- Joins a servo motor to the screw housing of an electric cylinder and passes the cylinder's thrust round the motor: 5.4 kN peak, both ways, and 9.55 N m.
- Datum: the motor's mounting face, height 0, on the cylinder's axis.
- Motor, below: 80 mm square flange 10 thick, corners within 106 diameter; spigot 70 x 3; four M5 screws on a 90 circle, from 45°.
- Six rods from below, on a 130 circle from 30°, end in M8 studs 18 long.
- Screw housing, above: seats at height 67 with a spigot 69.95 x 4.
- Six rods from above, on a 114 circle from 0°, end in M10 studs 19 long.
- A 40 mm coupling turns inside. Its upper set screw, at height 58 and 330°, must be reachable with a key.
- A 5 mm cable passes lengthwise at radius 50, 30°.
- Keep within 160 diameter. 600 a year.

Motor and screw must share one axis, so a single bore of 70 takes both spigots. Being cut in one pass, it leaves only the spigots' play as error.

The ring is turned from 6061 and is 78 long. Below, it is 152 across, to hold the wider circle of rods; above, 134 is enough. A recess 112 wide and 11 deep takes in the motor's flange, and the lower rods seat on the rim round it.

The M8 threads are 21 deep and the M10 ones 22, so studs never bottom. Aluminium needs that length: at peak each rod carries only 5.4 / 6 = 0.9 kN, but tightening adds much more. The four M5 threads are 13 deep.

Two cross holes of 9 are a vent at 180° and the way to the coupling's set screw. A 6 mm hole lets the cable through. After turning in two set-ups it is drilled, tapped and powder coated. Bore, recess, both end faces and all threads are masked first: a coat of some 0.08 would close the bore by 0.16, and the screw housing's spigot has only 0.05 of play.

The part in CadQuery (millimetres):

```python
"""Motor ring. The datum, the motor's mounting face, lies at z = 246 here; the screw housing is above it."""

from math import cos, radians, sin, tan
import cadquery as cq

RODS = 6
CAGE_PCD = 130
TIE_PCD = 114
CAGE_STUD = 18
TIE_STUD = 19
RING_D, RING_Z, RING_STEP, RING_TOP, RECESS_D = 152, 235, 268, 313, 112
MOTOR_FACE = 246
MOTOR_SPIGOT = 70
MOTOR_PCD = 90
SHAFT_TOP = MOTOR_FACE + 35
SPIDER_T = 16
SCREW_Z = SHAFT_TOP + SPIDER_T
COLLAR_D = 134
SWITCH_WAY_R = 50
SWITCH_ANGLE = 30
VENT_ANGLE = 180
KEY_ANGLE = 330


def sind(a):
    return sin(radians(a))


def cosd(a):
    return cos(radians(a))


def tand(a):
    return tan(radians(a))


def facing(point, normal, x_dir):
    return cq.Workplane(cq.Plane(origin=point, xDir=x_dir, normal=normal))


def radial(radius, angle, z):
    return facing((radius * cosd(angle), radius * sind(angle), z), (cosd(angle), sind(angle), 0), (0, 0, 1))


def tapped(d, depth):
    """A blind tapped hole: full thread to depth, and the tap drill three pitches on."""
    pitch = {5: 0.8, 6: 1, 8: 1.25, 10: 1.5}[d]
    r = tap_drill(d) / 2
    end = depth + 3 * pitch
    return (
        cq.Workplane("XZ")
        .polyline([(0, 1), (d / 2, 1), (d / 2, -depth), (r, -depth), (r, -end), (0, -end - r / tand(70))])
        .close()
        .revolve(360, (0, 0), (0, 1))
        .val()
    )


def tap_drill(d):
    return {3: 2.5, 4: 3.3, 5: 4.2, 6: 5, 8: 6.8, 10: 8.5}[d]


def drilled(tool, places):
    return places.eachpoint(lambda loc: tool.moved(loc), True)


UP, DOWN = (0, 0, 1), (0, 0, -1)
CAGE_HOLES = facing((0, 0, RING_Z), DOWN, (1, 0, 0)).polarArray(CAGE_PCD / 2, 30, 360, RODS)
TIE_HOLES = facing((0, 0, RING_TOP), UP, (1, 0, 0)).polarArray(TIE_PCD / 2, 0, 360, RODS)
MOTOR_HOLES = facing((0, 0, MOTOR_FACE), DOWN, (1, 0, 0)).polarArray(MOTOR_PCD / 2, 45, 360, 4)
SWITCH_WAY = (SWITCH_WAY_R * cosd(SWITCH_ANGLE), SWITCH_WAY_R * sind(SWITCH_ANGLE))
RING_PORTS = [radial(RING_D / 2, VENT_ANGLE, MOTOR_FACE + 8), radial(COLLAR_D / 2, KEY_ANGLE, SCREW_Z + 7)]

ring = (
    cq.Workplane("XY", origin=(0, 0, RING_Z))
    .circle(RING_D / 2)
    .extrude(RING_STEP - RING_Z)
    .edges("%CIRCLE")
    .chamfer(1)
    .faces(">Z")
    .workplane()
    .circle(COLLAR_D / 2)
    .extrude(RING_TOP - RING_STEP)
    .faces(">Z")
    .edges()
    .chamfer(1)
    .faces("<Z")
    .workplane()
    .hole(RECESS_D, MOTOR_FACE - RING_Z)
    .faces(">Z")
    .workplane()
    .hole(MOTOR_SPIGOT)
)
ring = ring.edges(cq.selectors.RadiusNthSelector(0)).chamfer(1)  # both ends of the spigot bore
ring = ring.faces("<Z").edges(cq.selectors.RadiusNthSelector(0)).chamfer(1)  # the mouth of the recess

ring = ring.cut(drilled(tapped(8, CAGE_STUD + 3), CAGE_HOLES))
ring = ring.cut(drilled(tapped(5, 13), MOTOR_HOLES))
ring = ring.cut(drilled(tapped(10, TIE_STUD + 3), TIE_HOLES))
ring = ring.faces(">Z").workplane(origin=(*SWITCH_WAY, RING_TOP)).hole(6)
for port in RING_PORTS:  # a vent, and the way to the coupling's set screw
    ring = ring.cut(port.workplane(offset=1).circle(9 / 2).extrude(-(46 + 1)))

result = ring
```
